This is the body of a hand caulking gun; everything mounts on it. Datum: the rod's axis, x rearward from the front face, z up, in mm.

- Swivel: a screw, M18 × 1.5, bottoms at x = -4.3 and reaches x = 18. Washers of 23.2 bore turn there. A wave washer, 39 × 31, seats at x = 1.4.
- Drive plate: 6 thick, 21.4 wide, z -21 to 13.5. Its rear face rests at x = 40.6, above the rod; it slides 14.6 forward.
- Trigger: ears 10.5 apart, 5.8 pivot at (37, -33.5). Its 5.8 drive pin must stop at (43.5, -17). Pulled through 48.8 degrees, the trigger stops on the grip's front edge.
- Rod: 8 diameter, guided near x = 57.
- Brake spring: seats at x = 59.7.
- Brake lever: 3 thick, slotted 6.2 wide above z = 9.2. Its rear face pivots at (69.8, 16.5); its front face stops at x = 66.8 below the rod. To grip the rod it leans 8.2 degrees, its lower end rearward. A dry rod may drag it forward.

Thrust is 490 N. It needs a palm grip and must hang on a 6 mm peg. Outdoor use; 200,000 a year.

With this many seats and stops at fixed places, one A380 die casting is the natural answer. It parts on the middle plane, and one slide forms the front face with its spigot and washer groove. Most walls have 3 degrees of draft.

The frame is 5.2 mm thick, with pockets that leave 2 mm webs. A wider strap, 17 mm across the grip, bears on the palm and roofs the window in which the drive plate slides. The window's lower corners have radii of 4 and 4.5 mm, since the thrust bends the frame there.

The 23 mm spigot ends at x = -4.3, so the screw stops on metal. The rear wall is drilled 8.2 mm and countersunk for the rod. The pivot pad is 9.6 mm wide, 0.45 mm clear of each ear.

A T-shaped lug holds the brake lever's top, with a spur below the rod as its stop. A small rib 1 mm ahead of the lever squares it when a dry rod drags it along. A 16 × 9 mm slot takes the peg.

The model, in CadQuery:

```python
"""Handle."""

from math import acos, atan2, cos, degrees, hypot, radians, tan
import cadquery as cq

AXIS_HEIGHT = 174
ROD_D, GUIDE_D = 8, 8.2
GUIDE_SINK = 9  # leads the rod into its guide


def bite(hole, land):
    """The lean at which a hole's two edges bite the rod. Its land is short enough to lock when oiled, and long enough to let go when dry."""
    return degrees(acos(ROD_D / hypot(hole, land)) - atan2(land, hole))


PIVOT = (37, -33.5)
PIN = (43.5, -17)
RIVET_D = 5.8
PIVOT_HOLE = 6
PLATE_REAR = PIN[0] - RIVET_D / 2
STOP_Z = (8, 13)
FULCRUM = (69.8, 16.5)
LEVER_T = 3
LEVER_HOLE = 8.4
LEVER_LAND = 2.2
FORK_W = 6.2
COCK = bite(LEVER_HOLE, LEVER_LAND)
LEAN = tan(radians(COCK))
DRAFT, EDGE_R, STRAP_R, ROOT_R, CORNER_R = 3, 0.6, 1.2, 0.8, 0.5
SLOPE = tan(radians(DRAFT))
WEB, FRAME, PAD, LUG, STRAP = 1, 2.6, 4.8, 6.5, 8.5
PAD_D, CORED_D = 10.4, 5.4  # round the pivot
FLANGE_D, FLANGE_T, FLANGE_CONE, BOSS_D, BOSS_L, GUIDE_BOSS_D = 48, 4, 2, 27, 18.3, 26
WINDOW_FRONT, WINDOW_TOP, WINDOW_BOTTOM, ROOF, ROOF_END = 18, 17, -23.5, 20.7, 49
WALL_FRONT, WALL_REAR, LUG_BOTTOM = 55, 59.7, 10.5
WALL_MID, PIN_SEAT, SPUR = (WALL_FRONT + WALL_REAR) / 2, PIN[0] + RIVET_D / 2, FULCRUM[0] - LEVER_T
NOSE = FULCRUM[0] - FORK_W / 2 * SLOPE
HANG_SLOT, HANG_AT = (16, 9), (37.3, 31.2)
EJECTOR_D, EJECTOR_DEPTH, EJECTOR_AT = 6, 0.3, [(13, 17), (11.5, -18)]
GRIP_CORE = [(76, -61, 0), (65.5, -69, 0), (79.5, -155, 0)]
PROFILE = [(1, 21.5, 0), (28, 42, 2), (47, 42, 2), (74, 17.3, 1), (73, 11, 1), (WALL_MID, 11, 0),
           (WALL_MID, -14.5, 0), (SPUR, -16.5, 1), (SPUR, -19.3, 1), (WALL_MID, -21, 0), (WALL_MID, -34.5, 0),
           (66, -45.5, 0), (63, -46, 0), *GRIP_CORE, (75.2, -168, 0), (71.8, -171, 1), (45.6, -45.3, 14), (1, -21.7, 0)]
WINDOW = [(WINDOW_FRONT, WINDOW_TOP, 1.5), (PLATE_REAR + 1, WINDOW_TOP, 1), (PLATE_REAR + 1, 14.5, 2), (PLATE_REAR, STOP_Z[1], 2),
          (PLATE_REAR, STOP_Z[0], 1), (45, STOP_Z[0], 2), (45, 11, 0.8), (WALL_MID, 11, 0), (WALL_MID, -10.3, 0),
          (PIN_SEAT, -10.3, 1), (PIN_SEAT, WINDOW_BOTTOM, 4), (WINDOW_FRONT, WINDOW_BOTTOM, 4.5)]  # pin's seat
HANG_HOLE = [(HANG_AT[0] + i * HANG_SLOT[0] / 2, HANG_AT[1] + j * HANG_SLOT[1] / 2, HANG_SLOT[1] / 2)
             for i, j in ((-1, -1), (1, -1), (1, 1), (-1, 1))]
POCKETS = [[(2.3, 20.3, 0), (54.5, 20.3, 0), (54.5, 32.7, 1), (46.3, 40.2, 1), (28.6, 40.2, 1)],
           [(44.3, 18.5, 0), (44.3, 7, 0), (WALL_MID, 7, 0), (WALL_MID, 18.5, 6)],
           [(48.2, -12, 1), (48.2, -35.5, 1), (53, -39.3, 1), (WALL_MID, -39.3, 0), (WALL_MID, -12, 0)],
           [(WALL_MID, -36.7, 0), (WALL_MID, -45, 0), (63.8, -45, 0)],
           [(43, -41.7, 1), (47.5, -38.3, 1), (57, -45, 0), (64, -45.5, 0), *GRIP_CORE, (76.5, -163.5, 0), (71.9, -163.5, 1), (47.3, -44, 3)]]
BACKSTRAP = [(20, 17.3, 0), (20, ROOF, 0), (WALL_REAR, ROOF, 9), (WALL_REAR, -43.3, 2), (64.5, -43.3, 2), (79, -60.7, 2),
             (75, -65, 4), (67.3, -69, 9), (81.7, -156.5, 40), (74.7, -175, 2), (70.5, -172, 2), (78, -156.5, 36),
             (63.3, -67, 12), (73.8, -60.7, 1.5), (62.7, -47.2, 2), (WALL_FRONT, -47.2, 6), (WALL_FRONT, 17.3, 5)]
T_HEAD = [(NOSE, 23, 1.2), (77, 17.5, 3), (76.3, LUG_BOTTOM, 4), (NOSE + (FULCRUM[1] - LUG_BOTTOM) * 2 * LEAN, LUG_BOTTOM, 1.2), (NOSE, FULCRUM[1], 0)]
FORK_STOP = [(SPUR - 2.8, 19, 0.8), (SPUR - 1, 19, 0.8), (SPUR - 1, 12.5, 0.8), (SPUR - 2.8, 12.5, 0.8)]  # squares a lever that the rod drags along
BOSS = [(0, 0, 0), (BOSS_L + 0.5, 0, 0), (BOSS_L + 0.5, 8, 0), (BOSS_L, BOSS_D / 2, EDGE_R),
        (FLANGE_T + FLANGE_CONE, BOSS_D / 2, 1.5), (FLANGE_T, FLANGE_D / 2, 1), (0, FLANGE_D / 2, 0)]
SWIVEL_GAP = 0.8
OUTER_T = 2
REAR_T = 2.5
SPIGOT_D = 23
SEAT_DRAFT = 2
INNER_T = 1
WAVE_SEAT_D, WAVE_SEAT = 40, 1.4  # the groove keeps the washer from being pressed flat
THREAD_D = 18
THREAD_SINK = 19
NECK_R = 0.4
SCREW_SHOULDER = 2
REAR_FACE = -SWIVEL_GAP - OUTER_T - REAR_T
SCREW_SEAT = REAR_FACE - INNER_T
SPIGOT_END, SEAT_SLOPE = SCREW_SEAT + SCREW_SHOULDER, tan(radians(SEAT_DRAFT))
SPIGOT_END_R = SPIGOT_D / 2 + SPIGOT_END * SEAT_SLOPE
SPIGOT = [(SPIGOT_END, 0, 0), (0, 0, 0), (0, SPIGOT_D / 2, 0), (SPIGOT_END, SPIGOT_END_R, NECK_R)]
WAVE_GROOVE = [(0, SPIGOT_D / 2, 0), (WAVE_SEAT, SPIGOT_D / 2 + WAVE_SEAT * SEAT_SLOPE, ROOT_R),
               (WAVE_SEAT, WAVE_SEAT_D / 2, CORNER_R), (0, WAVE_SEAT_D / 2 + WAVE_SEAT * SLOPE, 0)]


def outline(corners, plane=cq.Plane.XY(), grow=0):
    """The edges round corners (x, y, radius), grown all round by grow."""
    points = [cq.Vector(x, y, 0) for x, y, _ in corners]
    following = points[1:] + points[:1]
    area = sum(a.cross(b).z for a, b in zip(points, following))
    up = cq.Vector(0, 0, 1 if area > 0 else -1)
    bends = []
    for before, corner, after, (_, _, radius) in zip(points[-1:] + points[:-1], points, following, corners):
        u, v = (corner - before).normalized(), (after - corner).normalized()
        corner = corner + (u + v).cross(up) * (grow / (1 + u.dot(v)))
        if radius:
            radius += grow if u.cross(v).dot(up) > 0 else -grow
        half = u.getAngle(v) / 2
        reach = radius * tan(half)
        middle = corner + (v - u).normalized() * (radius * (1 / cos(half) - 1))
        bends.append([plane.toWorldCoords(p) for p in (corner - u * reach, middle, corner + v * reach)])
    edges = []
    for (_, _, last), (start, middle, end) in zip(bends[-1:] + bends[:-1], bends):
        if (start - last).Length > 1e-6:
            edges.append(cq.Edge.makeLine(last, start))
        if (end - start).Length > 1e-6:
            edges.append(cq.Edge.makeThreePointArc(start, middle, end))
    return edges


def drafted_wall(foot, crest):
    """The face between an edge and its offset: a plane along a line, part of a cone round an arc."""
    a, b, c, d = foot.startPoint(), foot.endPoint(), crest.endPoint(), crest.startPoint()
    if foot.geomType() == "LINE":
        return cq.Face.makeFromWires(cq.Wire.makePolygon([a, b, c, d], close=True))
    centre = foot.arcCenter()
    first, last = a - centre, b - centre
    section = cq.Face.makeFromWires(cq.Wire.makePolygon([centre, a, d, crest.arcCenter()], close=True))
    wedge = cq.Solid.revolve(section, degrees(first.getAngle(last)), centre, centre + first.cross(last))
    return next(face for face in wedge.Faces() if face.geomType() == "CONE")


def rib(corners, height, edge=0, slope=SLOPE):
    """A drafted layer of the handle, from the parting plane toward -y, its edges rounded."""
    foot = outline(corners, cq.Plane.XZ())
    crest = outline(corners, cq.Plane.XZ((0, -height, 0)), -height * slope)
    faces = [drafted_wall(a, b) for a, b in zip(foot, crest)]
    faces += [cq.Face.makeFromWires(cq.Wire.assembleEdges(edges)) for edges in (foot, crest)]
    layer = cq.Workplane(obj=cq.Solid.makeSolid(cq.Shell.makeShell(faces)))
    if edge:
        layer = layer.faces("<Y").edges().fillet(edge)
    return layer


def turned(corners):
    """A solid turned round the x axis."""
    face = cq.Face.makeFromWires(cq.Wire.assembleEdges(outline(corners)))
    return cq.Solid.revolve(face, 360, cq.Vector(0, 0, 0), cq.Vector(1, 0, 0))


def cone(at, y, bottom_r, top_r, height):
    """A cone that stands at (x, z) on the plane y and points toward -y."""
    return cq.Solid.makeCone(bottom_r, top_r, height, cq.Vector(at[0], y, at[1]), cq.Vector(0, -1, 0))


def backstrap():
    """The wide flange that roofs the window, guides the rod and bears on the palm."""
    heel = max(x for x, _, _ in BACKSTRAP)
    strap = (
        cq.Workplane("XY")
        .polyline([(WINDOW_FRONT, 0), (WINDOW_FRONT, -FRAME - STRAP_R), (ROOF_END, -STRAP), (heel, -STRAP), (heel, 0)])
        .close()
        .extrude(AXIS_HEIGHT + 5, both=True)
    )
    guide = cq.Workplane("YZ", origin=(WALL_MID, 0, 0)).circle(GUIDE_BOSS_D / 2).extrude(WALL_REAR - WALL_FRONT, both=True)
    strap = strap.union(guide).intersect(rib(BACKSTRAP, GUIDE_BOSS_D / 2 + 0.5))
    crown = [edge for face in strap.faces().vals() if face.normalAt().y < -0.5 for edge in face.Edges()]
    rim = [edge for edge in crown if sum(edge.isSame(other) for other in crown) == 1]
    return strap.newObject(rim).fillet(STRAP_R)


def handle_casting():
    handle = rib(PROFILE, FRAME)
    for corners in (WINDOW, HANG_HOLE):
        handle = handle.cut(rib(corners, FRAME, slope=-SLOPE))
    handle = handle.faces("<Y").edges().fillet(EDGE_R)
    for corners in POCKETS:
        handle = handle.cut(rib(corners, FRAME - WEB).mirror("XZ", (0, -FRAME / 2, 0)))
    handle = handle.union(backstrap())

    faces = handle.faces().vals()
    webs = [face for face in faces if abs(face.Center().y + WEB) < 0.001 and face.Area() > 20]
    walls = [edge for face in faces if face.Center().y < -WEB - 0.1 for edge in face.Edges()]
    roots = [edge for web in webs for edge in web.Edges() if any(edge.isSame(other) for other in walls)]
    handle = handle.newObject(roots).fillet(ROOT_R)

    handle = handle.union(rib(T_HEAD, LUG, EDGE_R)).union(rib(FORK_STOP, PAD))
    stop_root = cq.selectors.BoxSelector((SPUR - 3, -FRAME - 0.1, 12), (SPUR - 0.5, -FRAME + 0.1, 19.5))
    handle = handle.edges(stop_root).fillet(CORNER_R)

    x, z = PIVOT
    handle = handle.union(cone(PIVOT, 0, PAD_D / 2, PAD_D / 2 - PAD * SLOPE, PAD))
    pad_root = cq.selectors.BoxSelector((x - PAD_D / 2, -FRAME - 0.1, z - PAD_D / 2), (x + PAD_D / 2, -FRAME + 0.1, z + PAD_D / 2))
    handle = handle.edges(pad_root).fillet(EDGE_R)
    handle = handle.cut(cone(PIVOT, 0, CORED_D / 2 - 1.5 * PAD * SLOPE, CORED_D / 2, PAD))

    handle = handle.mirror("XZ", union=True)
    handle = handle.union(turned(BOSS)).union(turned(SPIGOT)).cut(turned(WAVE_GROOVE))
    for at in EJECTOR_AT:
        handle = handle.cut(cone(at, EJECTOR_DEPTH - FRAME, EJECTOR_D / 2 - 0.1, EJECTOR_D / 2, EJECTOR_DEPTH))
    return handle


handle = (
    handle_casting()
    .copyWorkplane(cq.Workplane(cq.Plane((SPIGOT_END, 0, 0), (0, 1, 0), (-1, 0, 0))))
    .cskHole(THREAD_D, THREAD_SINK, 90, BOSS_L + 1 - SPIGOT_END)
    .copyWorkplane(cq.Workplane("YZ", origin=(WALL_REAR, 0, 0)))
    .cskHole(GUIDE_D, GUIDE_SINK, 90, WALL_REAR - WALL_FRONT + 1)
    .copyWorkplane(cq.Workplane("XZ", origin=(PIVOT[0], -PAD, PIVOT[1])))
    .hole(PIVOT_HOLE)
)

result = handle
```
